- Needed: twelve a year, for the shoulder and elbow of a robot arm.
- Purpose: shut the grease room in front of a strain wave gear, and hold a cable tube central so that it turns with the gear's ring.
- Datum: front face of the ring, z = 0, forward positive.
- Ring: 110 mm outside, twelve M5 screws on a 100 mm circle. These pass through the cover and ring into the housing behind, and each must clamp with 5 kN.
- A flexible cup, 81 mm across, ends at z = 0 and must not be touched.
- A 34 mm hub turns fast up to z = 6.2; its shaft ends at z = 9.2.
- Cable tube: 18 mm outside, on the axis. It runs through the hollow fast shaft, whose bore narrows to 18.6 mm.
- The surrounding housing is bored 112 mm.

The fast shaft stands 9.2 mm proud only near the axis, so a flat cover would be needlessly deep all over. I turn a stepped one from 6061-T6: a flange for the screws, and a small tower for the shaft.

The flange is 110 mm across and 4 mm thick. An M5 head bears on about 33 mm² round its 5.5 mm hole, so 5 kN presses with 152 MPa, below the alloy's yield of some 270 MPa. Inside 88 mm the rear face is relieved by 1.5 mm, clear of the cup.

The tower is bored 42 mm, 4 mm clear of the hub all round, and its roof lies 1 mm beyond the shaft's end. The roof is 4 mm thick and bored 18.1 mm, which gives the tube a bonded seat. No gear torque runs through the tower.

The 5.5 mm holes alone would let the cover shift 0.25 mm on the M5 screws, and the tube's seat adds 0.05 mm: together all of the 0.3 mm between tube and fast shaft, so the tube could rub. The flange is therefore turned to 110 mm +0/−0.05, and a sleeve bored 110.05 mm is slipped over cover and ring while the screws are tightened, before the surrounding housing goes on. That holds the cover within about 0.1 mm of the ring's axis. With the seat's 0.05 mm the tube can stand 0.15 mm off centre, which leaves it 0.15 mm clear of the fast shaft.

The model, in CadQuery:

```python
"""Gear cover. The ring's front face, the brief's datum, lies at z = 88.8 here; forward is positive in both."""

import cadquery as cq

CLEARANCE = {2: 2.4, 3: 3.4, 4: 4.5, 5: 5.5, 6: 6.6, 8: 9}
EDGE = 0.5  # lead-in chamfers
BIG_GEAR = dict(od=110, pcd=100, screw=5, cup=37.8, hub_l=6.2)  # a strain wave cup set, size 32
GEAR_SCREWS = 12
WAVE_HUB = 34
CUP_SEAT_AT = 51
BIG_CUP_ROOM = 88
BIG_GEAR_AT = CUP_SEAT_AT + BIG_GEAR["cup"]
CLIP_SLOT = 1.3
CLIP_EDGE = 1.7
DISC_T = 4
GUIDE_D = 18

BIG_CLIP_AT = BIG_GEAR_AT + BIG_GEAR["hub_l"]
GEAR_COVER_ROOF = BIG_CLIP_AT + CLIP_SLOT + CLIP_EDGE + 1
GEAR_COVER_TOP = GEAR_COVER_ROOF + DISC_T

bore_r = (GUIDE_D + 0.1) / 2
room_r = (WAVE_HUB + 8) / 2
hub_r = (WAVE_HUB + 14) / 2
cup_r = BIG_CUP_ROOM / 2
flange_r = BIG_GEAR["od"] / 2
flange_top = BIG_GEAR_AT + DISC_T

# the flange is turned to 110 +0/-0.05: a sleeve over it and the ring centres the cover while its screws are tightened
GEAR_COVER = [
    (bore_r, GEAR_COVER_ROOF + 0.3),
    (bore_r + 0.3, GEAR_COVER_ROOF),
    (room_r, GEAR_COVER_ROOF),
    (room_r, BIG_GEAR_AT + 1.5 + EDGE),
    (room_r + EDGE, BIG_GEAR_AT + 1.5),
    (cup_r, BIG_GEAR_AT + 1.5),
    (cup_r, BIG_GEAR_AT),
    (flange_r - 0.3, BIG_GEAR_AT),
    (flange_r, BIG_GEAR_AT + 0.3),
    (flange_r, flange_top - EDGE),
    (flange_r - EDGE, flange_top),
    (hub_r, flange_top),
    (hub_r, GEAR_COVER_TOP - 1),
    (hub_r - 1, GEAR_COVER_TOP),
    (bore_r + EDGE, GEAR_COVER_TOP),
    (bore_r, GEAR_COVER_TOP - EDGE),
]

cover = cq.Workplane("XZ").polyline(GEAR_COVER).close().revolve(360, (0, 0), (0, 1))

result = (
    cover.copyWorkplane(cq.Workplane("XY", origin=(0, 0, flange_top)))
    .polarArray(BIG_GEAR["pcd"] / 2, 0, 360, GEAR_SCREWS)
    .hole(CLEARANCE[BIG_GEAR["screw"]], DISC_T)
)
```
